Please design the propeller guard of a four-rotor toy; we need 100,000 a year.

Datum: midway between the rotors, x aft, z up, z = 0 at blade-tip level. Propellers of 135 mm turn at x ±91, y ±91, with blades from z −7 to 1.2.

- Chassis posts at x ±18, y ±29 have 3.85 mm sockets with floors at z −5, for 1.7 mm screws from below.
- Electronics, 48 × 40 mm, reach z 6 in the middle.
- Curved light boards shine up through it, on 1.4 mm screws at these radii from the rotor axes and angles either side of straight outboard: front 87.5 mm, 20.2°, z −3; rear 81.5 mm, 10.3°, z −4.2. Their 1.4 mm cords run to the middle.
- A 3 mm LED looks forward from the nose.

Stay within 420 mm square. The 152 g craft hits walls at 1 m/s, and the blades must stay clear. Weight costs flight time.

The guard has to be wide, light and able to bend, so it is one PP moulding, open underneath: four rings joined by a spine and a cross arm.

Each ring is 154 mm inside, 9.5 mm clear of the blades. The bump holds 0.076 J: two rings that share it within that gap peak at 8 N each, one alone at 16 N. Without spokes I estimate buckling near 9 N, so a bump on one ring can reach the blades. As drawn the guard therefore misses its main need, with 9 N where 16 N is called for. Before it is made, the rings must be 10 mm deep instead of 6 mm, with the rim at z −10 and the zigzag down to it wherever no cord runs. That makes a ring four times as stiff in bending up and down and at least 1.4 times in twisting, so by the root of their product buckling rises to about 22 N. It adds some 16 g, with which a bump on one ring peaks at 18 N. Each ring is a channel 11 mm wide and 6 mm deep, and a zigzag of 0.7 mm ribs stiffens it against twisting.

Melt from a gate on the crest runs about 280 mm to the far side of a ring. That sets 1 mm walls, with 1.1 mm on the rings' inner walls to lead the flow.

The spine rises to z 16 over the electronics. Bosses of 3.6 mm enter the chassis sockets. The cords snap through 1 mm throats into keyhole ribs, and the LED snaps into a cradle at the nose.

CAD program (build123d, mm):

```python
"""Ring frame."""

import math
from functools import cache
from build123d import *

DRAFT = 1
PILOT = 0.8  # core hole of a thread-forming screw, as a share of its size
SMALL_SCREW = 1.4
CRAFT_SCREW = 1.7
ROTOR_XY = 91
RING_IN, RING_OUT, RING_DRAFT = 77, 88, 2
RIM_Z, SKIRT_Z, RING_SLOPE = -6, -4.8, 61  # depth of the rings
FRAME_WALL, RING_WALL = 1, 1.1  # the thinnest that one gate fills; the rings' inner walls lead the melt
SPINE_HALF, CROSS_HALF, ARM_W, ARMPIT_R = 141, 143, 80, 6
SPINE_FOOT, SPINE_STEP = -4, 22
SPINE_ROWS = [(16, -1), (19, 6), (24, 9.5), (32, 12.5), (38, 14.5), (40, 15.7), (40, 16),
              (40, 15.7), (38, 14), (30, 11), (21, 7), (16, 3.5), (12, -1.5)]  # half width and crest, nose to tail
NOSE_R, NOSE_TOP = 6, 3
NOSE_LAMP_Z, NOSE_SEAT, NOSE_HOLE, NOSE_NECK = -2.8, 3.6, 3, 2.52  # 3 mm LED
LIGHT_TOP, LIGHT_DRAFT = 2.5, 3
LONG_LIGHT = (78.3, 94.5, 35)  # inner radius, outer radius, half length
WINDOW_R, WINDOW_SIDE, WINDOW_STEP, WINDOWS = 89.6, 5.4, 7.7, 5
REAR_FLAT, REAR_NOTCH = 85.5, (22, 84)  # half width and floor of the notch round each short light
SHORT_LIGHT = [(14.5, 75), (18, 86.5)]  # half of the trapezoid
SHORT_WINDOW = [(11, 79), (13.2, 84.4)]
BUMPER, BUMPER_KNEE, BUMPER_TOP = (85, 12, 7), -3.4, -1.5  # centre, half length, half width
LEAD_R = 81
LEAD_Z = -4.4
LIGHT_CORD = 1.4
GUIDE_T, GUIDE_THROAT, GUIDE_ANGLES, NOSE_GUIDES = 0.9, 1, (90, 75, 63, 51, 39, 27), (-70, -105, -128)
RIB_T, RIB_Z, RIB_OVER_LEAD = 0.7, -5.8, -3.6
ZIGZAG_R, ZIGZAG_STEP, ZIGZAG_START, ZIGZAG_ENDS = (77.5, 87.5), 12, 27, (159, -75)
POST_RIBS = [(18, 66), (42, 31)]  # where they meet the rings
POST_XY = (18, 29)
POST_TOP = -5
FRAME_BOSS = 3.6
STRIP_BOSS = 3
FRONT_STRIP = dict(radii=(84, 91), half=32.8, z=-3, t=0.8, screw=(87.5, 20.2), leg=(89.6, 17.4), pads=((86, 88.6), 11.6))
REAR_STRIP = dict(radii=(78.4, 83.8), half=21.8, z=-4.2, t=0.6, screw=(81.5, 10.3), leg=(81.4, 6.8), pads=((79.9, 82.3), 14))
CUT = Mode.SUBTRACT


def tan(degrees):
    return math.tan(math.radians(degrees))


def polar(r, degrees):
    """A point at radius r, so many degrees from +y toward +x."""
    return r * math.sin(math.radians(degrees)), r * math.cos(math.radians(degrees))


def corners(x, y):
    return [(-x, y), (x, y), (x, -y), (-x, -y)]


def both_sides(half):
    """The right half of an outline, followed by its mirror image."""
    return [*half, *[(-x, y) for x, y in reversed(half)]]


def outline(points, radius=0):
    """A sketch of a polygon, anticlockwise, with its corners rounded."""
    if sum(a[0] * b[1] - a[1] * b[0] for a, b in zip(points, [*points[1:], points[0]])) < 0:
        points = points[::-1]
    with BuildSketch() as sketch:
        Polygon(*points, align=None)
        if radius:
            fillet(sketch.vertices(), radius)
    return sketch.sketch


def oblong(x, y, wide, long, radius=0):
    """A sketch of a rectangle about (x, y)."""
    return outline([(x + u, y + v) for u, v in corners(wide / 2, long / 2)], radius)


def arc_band(inner, outer, half):
    """A sketch of the part of a ring that lies across +y, within half of it."""
    with BuildSketch() as sketch:
        Circle(outer)
        Circle(inner, mode=CUT)
        Rectangle(2 * half, 2 * outer, align=(Align.CENTER, Align.MIN), mode=Mode.INTERSECT)
    return sketch.sketch


def pad(sketch, start, end, draft=DRAFT, mode=Mode.ADD, at=(Location(),)):
    """Extrudes a sketch from z = start to z = end; it narrows on the way by draft."""
    up = 1 if end > start else -1
    faces = [(face if face.normal_at().Z * up > 0 else -face).moved(Pos(0, 0, start)) for face in sketch.faces()]
    solids = [extrude(face, amount=abs(end - start), taper=draft, mode=Mode.PRIVATE) for face in faces]
    add([solid.moved(place) for solid in solids for place in at], mode=mode)


def pegs(points, d, start, end, draft=DRAFT, mode=Mode.ADD):
    """Round bosses, or holes, of diameter d at z = start; they narrow toward z = end by draft."""
    long, up = abs(end - start), 1 if end > start else -1
    planes = [Plane((x, y, start), z_dir=(0, 0, up)) for x, y in points]
    add([Solid.make_cone(d / 2, d / 2 - long * tan(draft), long, p) if draft else Solid.make_cylinder(d / 2, long, p) for p in planes], mode=mode)


def holes(points, d, start, end, draft=0):
    pegs(points, d, start, end, draft, CUT)


def slab(profile, plane, width, mode=Mode.ADD):
    """Extrudes a polygon on a plane by half of width to each side."""
    extrude(plane * outline(profile).face(), amount=width / 2, both=True, mode=mode)


def brick(x, y, z, mode=Mode.ADD, at=(Location(),)):
    """A box between the two values of each of x, y and z."""
    box = Solid.make_box(*(abs(b - a) for a, b in (x, y, z)), Plane((min(x), min(y), min(z))))
    add([box.moved(place) for place in at], mode=mode)


def rod(start, way, d, long, mode=Mode.ADD):
    add(Solid.make_cylinder(d / 2, long, Plane(start, z_dir=way)), mode=mode)


def about(half):
    return -half, half


RINGS = corners(ROTOR_XY, ROTOR_XY)
FRONT_LIGHTS = [Pos(-ROTOR_XY, side * ROTOR_XY) * Rot(0, 0, 90 - 90 * side) for side in (1, -1)]
REAR_LIGHTS = [Pos(ROTOR_XY, side * ROTOR_XY) * Rot(0, 0, 90 - 90 * side) for side in (1, -1)]


def placed(places, points):
    """Where points (x, y) lie at each of the places."""
    return [tuple((place * Pos(x, y)).position)[:2] for place in places for x, y in points]


def pair(strip, name):
    """The two screws or legs of a light strip."""
    r, angle = strip[name]
    return [polar(r, -angle), polar(r, angle)]


def frame_plan(inset):
    with BuildSketch() as plan:
        with Locations(*RINGS):
            Circle(RING_OUT - inset)
        for side in (-1, 1):
            with Locations((ROTOR_XY, side * (ROTOR_XY + REAR_FLAT - inset + 5))):
                Rectangle(RING_OUT, 10, mode=CUT)  # the rear rings are flattened at their lights
        Rectangle(2 * (SPINE_HALF - inset), ARM_W)
        Rectangle(ARM_W, 2 * (CROSS_HALF - inset))
        fillet([v for v in plan.vertices() if 10 < min(abs(v.X), abs(v.Y)) < ARM_W / 2], ARMPIT_R + inset)
    return plan.sketch


def spine_section(x, half, crest):
    with BuildSketch(Plane.YZ.offset(x)) as section:
        with BuildLine():
            Bezier((-half, SPINE_FOOT), (0, 2 * crest - SPINE_FOOT), (half, SPINE_FOOT))
            Line((half, SPINE_FOOT), (-half, SPINE_FOOT))
        make_face()
    return section.sketch


@cache
def frame_body(inset):
    """The frame as one solid, less inset all round; with an inset it is open at the bottom."""
    low, knee = RIM_Z - (1 if inset else 0), SKIRT_Z - inset * tan(RING_SLOPE / 2)
    inner, outer, half = LONG_LIGHT
    with BuildPart() as body:
        pad(frame_plan(inset), low, knee, 0)
        loft([frame_plan(inset).moved(Pos(0, 0, knee)), frame_plan(inset + (-inset - knee) * tan(RING_SLOPE)).moved(Pos(0, 0, -inset))], ruled=True)
        pad(oblong(0, REAR_NOTCH[1] + 5, 2 * (REAR_NOTCH[0] + inset), 10 + 2 * inset), low, 0, 0, CUT, REAR_LIGHTS)
        loft([spine_section((k - len(SPINE_ROWS) // 2) * SPINE_STEP, wide - 1.5 * inset, crest - inset) for k, (wide, crest) in enumerate(SPINE_ROWS)])
        pad(arc_band(inner + inset, outer - inset, half - inset), low, LIGHT_TOP - inset, LIGHT_DRAFT, at=FRONT_LIGHTS)
        pad(outline(both_sides([(x - inset, y - inset) for x, y in SHORT_LIGHT])), low, LIGHT_TOP - inset, LIGHT_DRAFT, at=REAR_LIGHTS)
        add([bumper(inset, low).moved(place) for place in REAR_LIGHTS])
        with BuildSketch(Plane.XZ) as dome:
            with BuildLine():
                Polyline((0, NOSE_TOP - inset), (0, low), (NOSE_R - inset + 0.15, low), (NOSE_R - inset, NOSE_TOP - NOSE_R))
                RadiusArc((NOSE_R - inset, NOSE_TOP - NOSE_R), (0, NOSE_TOP - inset), inset - NOSE_R)
            make_face()
        add(revolve(axis=Axis.Z, mode=Mode.PRIVATE).moved(Pos(-SPINE_HALF, 0)))
        pegs(RINGS, 2 * (RING_IN + inset * RING_WALL / FRAME_WALL - tan(RING_DRAFT)), RIM_Z - 1, 20, -RING_DRAFT, CUT)
    return body.part


def bumper(inset, low):
    y, long, wide = BUMPER
    with BuildPart() as bump:
        for z, less in ((low, 0), (BUMPER_KNEE - inset / 2, 0.7), (BUMPER_TOP - inset, 3)):
            with BuildSketch(Plane((0, y, z))):
                Ellipse(long - inset - less, wide - inset - less)
        loft()
    return bump.part


def long_windows(play=0.0):
    with BuildSketch() as windows:
        with PolarLocations(WINDOW_R, WINDOWS, 90 - WINDOW_STEP * (WINDOWS - 1) / 2, WINDOW_STEP * WINDOWS):
            RegularPolygon(WINDOW_SIDE / math.sqrt(3) + 0.4 - 2 * play, 3, rotation=180)
        fillet(windows.vertices(), 0.4)
    return windows.sketch


def short_window(play=0.0):
    (x0, y0), (x1, y1) = SHORT_WINDOW
    return outline(both_sides([(x0 - play, y0 + play), (x1 - play, y1 - play)]), 0.4)


def frame_ribs():
    """A zigzag closes the channel of each ring against twisting, and two ribs tie each boss to its ring."""
    ring = lambda r, angle: Vector(ROTOR_XY, ROTOR_XY) + Vector(polar(r, angle))
    runs = [(Vector(POST_XY), Vector(end), POST_TOP + 1.1) for end in POST_RIBS]
    for side, end, z in zip((1, -1), ZIGZAG_ENDS, (RIB_Z, RIB_OVER_LEAD)):
        nodes = [ring(ZIGZAG_R[k % 2], angle) for k, angle in enumerate(range(side * ZIGZAG_START, end + side, side * ZIGZAG_STEP))]
        runs += [(a, b, z) for a, b in zip(nodes, nodes[1:])]
    ribs = []
    for a, b, z in runs:
        with BuildPart() as rib:
            pad(oblong(0, 0, (b - a).length + RIB_T, RIB_T), z, 8, -0.6)
        for sx, sy in corners(1, 1):
            middle, heading = (a + b) / 2, math.atan2(sy * (b - a).Y, sx * (b - a).X)
            ribs.append(rib.part.moved(Pos(sx * middle.X, sy * middle.Y) * Rot(0, 0, math.degrees(heading))))
    return ribs


def lead_guide(long):
    """A rib along y with a keyhole: a light's cord snaps up through the throat, and lies behind it.."""
    eye = LIGHT_CORD / 2
    with BuildPart() as guide:
        pad(oblong(0, 0, GUIDE_T, long), RIM_Z + 0.2, 16, -0.6)
        rod((-2, 0, LEAD_Z), (1, 0, 0), LIGHT_CORD, 4, CUT)
        slab(both_sides([(eye + 0.2, RIM_Z), (GUIDE_THROAT / 2, LEAD_Z - eye - 0.3), (GUIDE_THROAT / 2, LEAD_Z)]), Plane.YZ, 4, CUT)
    return guide.part


def lead_guides():
    on_ring, on_spine = lead_guide(2 * (LEAD_R - RING_IN)), lead_guide(5)
    turns = [(x, y, math.copysign(a, x) if y > 0 else 180 - math.copysign(a, x)) for x, y in RINGS for a in GUIDE_ANGLES]
    return [on_ring.moved(Pos(x, y) * Rot(0, 0, turn) * Pos(0, LEAD_R)) for x, y, turn in turns] + [on_spine.moved(Pos(x, 0)) for x in NOSE_GUIDES]


def nose_cradle():
    """The nose lamp snaps up into this, with its flange behind the wall."""
    with BuildPart() as cradle:
        rod((-SPINE_HALF - NOSE_SEAT, 0, NOSE_LAMP_Z), (-1, 0, 0), NOSE_HOLE, NOSE_R)
        throat = both_sides([(NOSE_HOLE / 2 + 0.2, RIM_Z), (NOSE_NECK / 2, NOSE_LAMP_Z - 1.1), (NOSE_NECK / 2, NOSE_LAMP_Z)])
        slab(throat, Plane.YZ.offset(-SPINE_HALF - NOSE_SEAT - NOSE_R / 2), NOSE_R)
    return cradle.part


@cache
def make_ring_frame():
    posts, behind_lamp = corners(*POST_XY), -SPINE_HALF - NOSE_SEAT + 1.2
    strips = [(placed(FRONT_LIGHTS, pair(FRONT_STRIP, "screw")), FRONT_STRIP["z"]), (placed(REAR_LIGHTS, pair(REAR_STRIP, "screw")), REAR_STRIP["z"])]
    with BuildPart() as room:  # the hollow underside
        add(frame_body(FRAME_WALL))
        add(frame_ribs(), mode=CUT)
        add(lead_guides(), mode=CUT)
        pegs(posts, FRAME_BOSS, POST_TOP, 12, -DRAFT, CUT)
        for points, z in strips:
            pegs(points, STRIP_BOSS, z, LIGHT_TOP, -DRAFT, CUT)
        brick((-SPINE_HALF - NOSE_R, -SPINE_HALF - NOSE_SEAT), about(NOSE_R), (RIM_Z - 1, NOSE_TOP), CUT)  # seat of the nose lamp
        pad(oblong(behind_lamp + 2, 0, 3.8, 0.9), NOSE_LAMP_Z - 1, NOSE_TOP, -DRAFT, CUT)  # and the rib behind it
    with BuildPart() as frame:
        add(frame_body(0))
        add(room.part, mode=CUT)
        holes(posts, PILOT * CRAFT_SCREW, POST_TOP, POST_TOP + 8.8, 0.6)
        for points, z in strips:
            holes(points, PILOT * SMALL_SCREW, z, z + 4.2)
        pad(long_windows(), LIGHT_TOP - FRAME_WALL - 0.1, LIGHT_TOP + 1, 0, CUT, FRONT_LIGHTS)
        pad(short_window(), LIGHT_TOP - FRAME_WALL - 0.1, LIGHT_TOP + 1, 0, CUT, REAR_LIGHTS)
        add(nose_cradle(), mode=CUT)
    return frame.part


result = make_ring_frame()
```
